- Winds the two wires of a robot hand: one closes it while the other pays out.
- Datum: top of the lower bearing, z = 0, on the drum's axis.
- Bearings: 5 × 13 × 4 below z = 0; 17 × 26 × 5 at z = 18 to 23. The upper one is slipped on from below, and its outer ring is pressed into its seat from above with this part in place.
- Drive: a 13-tooth pinion, module 2, pressure angle 22.5°, double helical at 25° with its upper half right-handed, at 39 mm between centres, z = 24 to 38.
- The pinion may make less than one full turn.
- Wires: 1 mm steel rope, 7 × 49, made for drums of 15 diameters, leaving at z = 6.3 and 13, each with 23.3 mm of travel. They end in crimped sleeves, 2.4 × 4 mm. With the hand closed on its bar, 1.35 turns of the closing wire and 1.2 of the opening wire lie on the drum.
- Pull: 120 N in use, 300 N in a static test.

The centre distance sets 26 teeth, so the drum gets less than half a turn for 23.3 mm of wire. That needs a radius of at least 23.3 / π = 7.4 mm. A 14 mm root with 1 mm wire gives 7.5, and with it the 15 diameters that the rope is made for.

In the test the torque is 300 N × 7.5 mm = 2.25 N m, or 87 N at the teeth. Over a 14 mm face that bends them with about 9 MPa, which PLA carries, so gear and drum are one solid print.

The drum's flanges are 16.6 mm across, so the 17 mm bearing slides over them to its journal. Six 8 mm holes in the wheel let pins press the bearing's outer ring home. An M5 bolt through the 5.2 mm bore is the shaft in the lower bearing.

The part prints on the gear's face, and one flank of each groove slopes at 45° so that it needs no support. Cross holes hold the wires' sleeves. A sleeve bears on only 2.76 mm² of shoulder, which the test's 300 N alone would crush with 109 MPa. The closing wire's 1.35 turns, at a friction of 0.15, leave it 84 N, or 30 MPa, so those turns must not be left out. The journal is finished on the mill.

CAD program (CadQuery, mm):

```python
"""Drum wheel. Here z is 59 mm more than in the brief: the lower bearing's top is at z = 59."""

import math
import cadquery as cq

SLIP = 0.15                         # on each side of what goes into a printed socket
SLEEVE_D = 2.4
SLEEVE_LENGTH = 4
WIRE_HOLE_D = 1.5
MODULE = 2
WHEEL_TEETH = 26
FLANK = 22.5
HELIX = 25
BACKLASH = 0.5
GEAR_Z, GEAR_W, GEAR_CHAMFER = 83, 14, 1.2
DRUM_ROOT, DRUM_FLANGE, OPEN_GROOVE_Z, CLOSE_GROOVE_Z = 14, 16.6, 65.3, 72
DRUM_BORE = 5.2                     # for the M5 bolt that is its shaft
SLEEVE_OFFSET = 4.5
BIG_BEARING, SMALL_BEARING = (17, 26, 5), (5, 13, 4)            # 6803 and 695
NECK_BEARING_Z, FOOT_BEARING_Z = 77, 55


def turned(points):
    """A solid of revolution about z, from (radius, z) points."""
    return cq.Workplane("XZ").polyline(points).close().revolve(360, (0, 0), (0, 1))


def polar(radius, degrees):
    return (radius * math.cos(math.radians(degrees)), radius * math.sin(math.radians(degrees)))


def gear_outline(teeth):
    """Involute teeth, the first on the x axis."""
    pitch = MODULE * teeth / 2
    base, tip, root = pitch * math.cos(math.radians(FLANK)), pitch + MODULE, pitch - 1.25 * MODULE

    def involute(r):
        return math.degrees(math.sqrt((r / base) ** 2 - 1) - math.acos(base / r))

    first = max(base, root + 0.2)
    half = 90 / teeth - math.degrees(BACKLASH / 4 / pitch) + involute(pitch)
    flank = [(r, half - involute(r)) for r in (first + (tip - first) * k / 4 for k in range(5))]
    foot = flank[0][1]
    sketch = cq.Workplane("XY").moveTo(*polar(root, -foot))
    for k in range(teeth):
        at = 360 * k / teeth
        sketch = (
            sketch.lineTo(*polar(first, at - foot))
            .spline([polar(r, at - a) for r, a in flank])
            .lineTo(*polar(tip, at + flank[-1][1]))
            .spline([polar(r, at + a) for r, a in reversed(flank)])
            .lineTo(*polar(root, at + foot))
            .lineTo(*polar(root, at + 360 / teeth - foot))
        )
    return sketch.close()


def herringbone(teeth, hand):
    """A double helical gear whose apex lies in the middle of the face."""
    twist = hand * math.degrees(GEAR_W / 2 * math.tan(math.radians(HELIX)) / (MODULE * teeth / 2))
    middle = (0, 0, GEAR_Z + GEAR_W / 2)
    rim, top = MODULE * (teeth / 2 + 1), GEAR_Z + GEAR_W
    upper = (
        gear_outline(teeth)
        .twistExtrude(GEAR_W / 2, twist)
        .translate(middle)
        .cut(turned([(rim + 1, top - GEAR_CHAMFER - 0.5), (rim + 1, top + 0.5), (rim - 2 * GEAR_CHAMFER - 1, top + 0.5)]))      # eases the teeth's ends
    )
    return upper.mirror("XY", middle, union=True)


root, flange, neck = DRUM_ROOT / 2, DRUM_FLANGE / 2, BIG_BEARING[0] / 2
foot, top, flank = FOOT_BEARING_Z + SMALL_BEARING[2], NECK_BEARING_Z + BIG_BEARING[2], flange - root
grooves = [point for z in (OPEN_GROOVE_Z, CLOSE_GROOVE_Z)
           for point in ((flange, z - 1.7 - flank), (root, z - 1.7), (root, z + 1.9), (flange, z + 1.9))]
drum = turned([(0, foot), (3.7, foot), (3.7, foot + 2), (flange, foot + 2), *grooves, (flange, NECK_BEARING_Z - 1), (neck, NECK_BEARING_Z - 0.5),
               (neck, top), (neck + 1.25, top), (neck + 1.25, GEAR_Z), (0, GEAR_Z)])
wheel = (
    herringbone(WHEEL_TEETH, -1)
    .union(drum)
    .copyWorkplane(cq.Workplane("XY", origin=(0, 0, GEAR_Z + GEAR_W)))
    .pushPoints([(0, 0)])
    .hole(DRUM_BORE)
    .polarArray(15.5, 0, 360, 6)
    .hole(8)
)
for z, side in ((OPEN_GROOVE_Z, -1), (CLOSE_GROOVE_Z, 1)):              # each drive wire ends in a sleeve in the drum
    wire_hole = (
        cq.Workplane("YZ", origin=(-root, side * SLEEVE_OFFSET, z))
        .circle(WIRE_HOLE_D / 2)
        .extrude(2 * root)
    )
    socket = (
        cq.Workplane("YZ", origin=(-flange, side * SLEEVE_OFFSET, z))
        .circle(SLEEVE_D / 2 + SLIP)
        .extrude(flange + SLEEVE_LENGTH / 2)
    )
    wheel = wheel.cut(wire_hole).cut(socket)

result = wheel
```
